A divider is twirled between finger and thumb by this grip, which also takes the downward push of scribing, up to 20 N. It stands upright on the crown of a hardened spring strip 0.8 mm thick. The crown is flat for 4.1 mm along the strip and has an oblong hole through it, 2.4 mm along the strip by 1.7 mm across. Inside the strip, 7 mm is free before the nearest moving part. The grip must neither turn nor work loose in the strip, and the strip can't be heated. Hands are oily and the air is damp. The yearly need is 20,000.

Since the strip can't be heated, I rivet the grip into it cold. That calls for soft steel: C10C, cold headed, knurled and zinc plated.

The spigot is 2.3 x 1.6 mm, 0.05 mm clear all round in the oblong hole, so its shape carries the twist. Its end is upset inside the strip into a head 3.3 mm across and 1 mm high, well within the free 7 mm. On the outside a 4.2 mm neck gives a shoulder to rivet against, matched to the 4.1 mm flat.

Above the neck a short cone widens to the 5 mm grip. The whole stands 17 mm above the strip, enough for finger and thumb, with 24 straight grooves 0.2 mm deep for oily hands and a 1.5 mm radius at the top.

CAD program (FreeCAD, mm):

```python
"""Stem. The shoulder is on z = 0."""

import math

import FreeCAD as App
import Part
from FreeCAD import Vector

BOW_T = 0.8
BOW_HOLE_L, BOW_HOLE_W = 2.4, 1.7  # oblong along the strip: it keys the stem and leaves no corner to crack from
STEM_D, STEM_L, STEM_END = 5, 17, 1.5
NECK_D, NECK_L, NECK_CONE = 4.2, 1.2, 0.9
STEM_RIVET_D, STEM_RIVET_H = 3.3, 1
SPIGOT_L, SPIGOT_W = BOW_HOLE_L - 0.1, BOW_HOLE_W - 0.1
KNURL_DEPTH = 0.2
STEM_TEETH = 24

Z = Vector(0, 0, 1)


def knurl(d, teeth):
    """The section of a knurl's grooves, round a grip of that diameter."""
    r = d / 2
    groove = Part.Face(Part.makePolygon([
        Vector(r + KNURL_DEPTH, 0, 0),
        Vector(r, KNURL_DEPTH, 0),
        Vector(r - KNURL_DEPTH, 0, 0),
        Vector(r, -KNURL_DEPTH, 0),
        Vector(r + KNURL_DEPTH, 0, 0),
    ]))
    return Part.Compound([groove.rotated(Vector(), Z, 360 * i / teeth) for i in range(teeth)])


end_x, end_z = STEM_D / 2 - STEM_END, STEM_L - STEM_END
end_mid = STEM_END * math.sqrt(0.5)
outline = Part.makePolygon([
    Vector(end_x, 0, STEM_L),
    Vector(0, 0, STEM_L),
    Vector(0, 0, 0),
    Vector(NECK_D / 2, 0, 0),
    Vector(NECK_D / 2, 0, NECK_L),
    Vector(STEM_D / 2, 0, NECK_L + NECK_CONE),
    Vector(STEM_D / 2, 0, end_z),
])
end_arc = Part.Arc(
    Vector(STEM_D / 2, 0, end_z),
    Vector(end_x + end_mid, 0, end_z + end_mid),
    Vector(end_x, 0, STEM_L),
).toShape()
stem = Part.Face(Part.Wire(outline.Edges + [end_arc])).revolve(Vector(), Z, 360)
stem = stem.cut(knurl(STEM_D, STEM_TEETH).extrude(Vector(0, 0, STEM_L)))

x, y = SPIGOT_W / 2, (SPIGOT_L - SPIGOT_W) / 2
slot = Part.Wire([
    Part.LineSegment(Vector(x, -y, 0), Vector(x, y, 0)).toShape(),
    Part.Arc(Vector(x, y, 0), Vector(0, SPIGOT_L / 2, 0), Vector(-x, y, 0)).toShape(),
    Part.LineSegment(Vector(-x, y, 0), Vector(-x, -y, 0)).toShape(),
    Part.Arc(Vector(-x, -y, 0), Vector(0, -SPIGOT_L / 2, 0), Vector(x, -y, 0)).toShape(),
])
spigot = Part.Face(slot).extrude(Vector(0, 0, -BOW_T))

rivet_z = -BOW_T - STEM_RIVET_H
rivet = Part.makeCylinder(STEM_RIVET_D / 2, STEM_RIVET_H, Vector(0, 0, rivet_z))
bottom = [e for e in rivet.Edges if e.BoundBox.ZMax < rivet_z + STEM_RIVET_H / 2]
rivet = rivet.makeFillet(STEM_RIVET_H / 3, bottom)

stem = stem.fuse(spigot).fuse(rivet)

result = stem
Part.show(result)
```
